When a cart wheel skids, its bearing housing pushes or pulls a bent steel seat along the cart with 3.9 kN. The seat is wider than the beam web that it is welded to, so its outer half needs a brace.

- The web's outer face is the base for the brace.
- The seat's back stands at right angles to the web and reaches 39 mm out from it.
- A gusset, also at right angles to the web, faces the seat's back at a distance of 89 mm.
- The brace lies level, 20 mm above the wheel's axis, and is welded to web and seat.
- Make 400 a year.

The brace only has to carry a push or pull from the seat into the web, so a flat rectangle is enough: 89 x 36 mm, laser-cut from 12 mm S235.

Its length fills the space between seat and gusset, so the gusset is set against it. Its corners are square, so all four plates are tacked together first, and the seams from the web to seat and gusset then stop at the rib. When the seat is pushed back, the rib also bears on the gusset. The long edge gives 89 mm of weld to the web.

At 36 mm it ends 3 mm short of the seat's edge, which leaves a step for the weld's end. The stress is small: 3,900 N / (36 × 12) = 9 MPa. The 12 mm is more than the load asks for. It is tumbled before welding to take off the sharp edges.

CAD program (FreeCAD, mm):

```python
"""Seat rib. x runs across the cart and y along it, both from the cart's middle; z = 0 is the middle of the plate's thickness, 20 mm above the wheel's axis."""

import FreeCAD as App
import Part
from FreeCAD import Vector

WHEELBASE = 2050
AXLE_Y = WHEELBASE / 2
WHEEL_X = 744
SEAT_SPAN = 100  # from a wheel's middle to the middle of each housing, and of the web above it
THIN = 12
PLATE = 15
WEB_OUT = WHEEL_X + SEAT_SPAN + THIN / 2
SEAT_RIB_W = 36
GUSSET_Y = 820
HOUSING_FACE = 85
SIDE_PAD_T = 10
SEAT_BACK = HOUSING_FACE + SIDE_PAD_T + PLATE
SEAT_Y = AXLE_Y - SEAT_BACK
thickness = THIN

plate = Part.makeBox(
    SEAT_RIB_W,
    SEAT_Y - (GUSSET_Y + THIN / 2),
    thickness,
    Vector(WEB_OUT, GUSSET_Y + THIN / 2, -thickness / 2),
)

result = plate
Part.show(result)
```
